Chain sheaves on a telescopic boom each turn on a fixed pin between two steel ears. Design the pin; it is the same at both ends of the tube, 120 a year.

From the outer face of the first ear: ear 8 mm, gap 32 mm, ear 8 mm, both ears with 20 mm bores. The sheave stands in the gap, 30 mm wide, on a plain bush with a 20 mm bore. The chain makes half a turn round it with 15.6 kN in each run, so the pin carries 31 kN in one direction. It must neither turn nor creep out. One of the two places is inside a tube, with 70 mm of room to each side of the sheave's middle, and is fitted before the tube is closed up. Expect damp, some grit, and slow to-and-fro turning.

Strength first: with the load spread over the 30 mm bush, the pin bends with 195 N m, and 195,000 / 785 mm³ gives 248 MPa. In shear it sees 50 MPa on two sections. C45 bar carries both as it comes. It is turned and zinc plated against the damp.

The shank is 19.94 mm in diameter, an easy fit in ears and bush. At 51 mm it passes both ears, 48 mm in all, and stands out by 3 mm.

A thin head, 50 mm across and 5 mm thick, lies on the first ear. It is that wide to hold one M6 screw 18 mm off the axis, which goes into the ear. This single screw stops the pin from both turning and creeping, so the far end needs no clip. Head and screw together stand out only 11 mm, well inside the 70 mm. The hole is drilled in a jig.

The model, in OpenSCAD:

```openscad
// Sheave pin.

$fn = 96;

CLEAR_6 = 6.6;  // ISO 273, medium
WALL_T = 8;
PIN_PLAY = 0.06;
SHEAVE_PIN = 20;
EAR_GAP = 32;
SHEAVE_HEAD = 50;
SHEAVE_HEAD_T = 5;
SHEAVE_SCREW_R = 18;
eps = 0.01;

// The turned piece, from corners (diameter, z) of its half section.
module turned(profile) {
    rotate_extrude()
        polygon([for (p = profile) [p[0] / 2, p[1]]]);
}

SHEAVE_PIN_L = EAR_GAP + 2 * WALL_T + 3;
SHEAVE_PIN_PROFILE = [
    [0, -SHEAVE_PIN_L],
    [SHEAVE_PIN - 2, -SHEAVE_PIN_L],
    [SHEAVE_PIN - PIN_PLAY, 2 - SHEAVE_PIN_L],
    [SHEAVE_PIN - PIN_PLAY, 0],
    [SHEAVE_HEAD, 0],
    [SHEAVE_HEAD, SHEAVE_HEAD_T - 1],
    [SHEAVE_HEAD - 2, SHEAVE_HEAD_T],
    [0, SHEAVE_HEAD_T]
];

module pin() {
    difference() {
        turned(SHEAVE_PIN_PROFILE);
        translate([-SHEAVE_SCREW_R, 0, -eps])
            cylinder(d = CLEAR_6, h = SHEAVE_HEAD_T + 2 * eps);
    }
}

pin();
```
